A vacuum line of stainless tube, 28 mm outside and 24 mm inside, empties the load lock of an etcher. Each of its two ends needs a KF25 connection to ISO 2861, one to a valve and one to the pump's hose.

From the sealing face as z = 0: the centring ring has a lip of 26 mm diameter that reaches 2 mm into the flange. The clamp ring grips a 40 mm rim from behind on a 15 degree cone, and its body reaches back to z = 7. The tube is joined on behind that, and the seam must be reachable all round and tight for high vacuum.

The line sees vacuum inside and room air outside. Count on 60 a year.

The standard fixes the front, so my choices are the neck, the material and the way of making it.

I turn the flange from 304 bar, which welds to the stainless tube and adds no other metal to the vacuum. The neck has the tube's own section, 28 over 24 mm, so the two butt together with equal walls and no step in the bore.

Overall length is 20 mm. The clamp ends at 7 mm, which leaves 13 mm of neck for the torch and keeps the heat of welding away from the sealing face.

In front there is the 40 mm rim, 3 mm thick at its edge, then the 15 degree cone for the clamp. The recess is 26.2 mm wide and 2.5 mm deep, so the ring's lip neither binds nor bottoms. The sealing face is cut last, in a collet, so that no later chucking can mark it.

CAD program (CadQuery, mm):

```python
"""Lock line flange."""

from math import radians, tan
import cadquery as cq

KF = {16: (30, 17.2, 20, 16, 38.1), 25: (40, 26.2, 28, 24, 48), 40: (55, 41.2, 44.5, 39, 62)}  # ISO 2861: rim, recess, tube, bore, bolt circle
KF_RIM = 3
KF_RECESS = 2.5
KF_TAPER = 15


def turned(profile):
    """A profile of (radius, z) revolved about z."""
    return cq.Workplane("XZ").polyline(profile).close().revolve(360, (0, 0, 0), (0, 1, 0))


def kf_flange(size, length):
    """An ISO 2861 flange with its tube, the face at z = 0."""
    rim, recess, tube, inner, _ = (d / 2 for d in KF[size])
    return turned([(recess, 0), (rim, 0), (rim, KF_RIM), (tube, KF_RIM + (rim - tube) * tan(radians(KF_TAPER))), (tube, length),
                   (inner, length), (inner, KF_RECESS), (recess, KF_RECESS)])


STUB_L = 20

result = kf_flange(25, STUB_L)  # KF25 flange
```
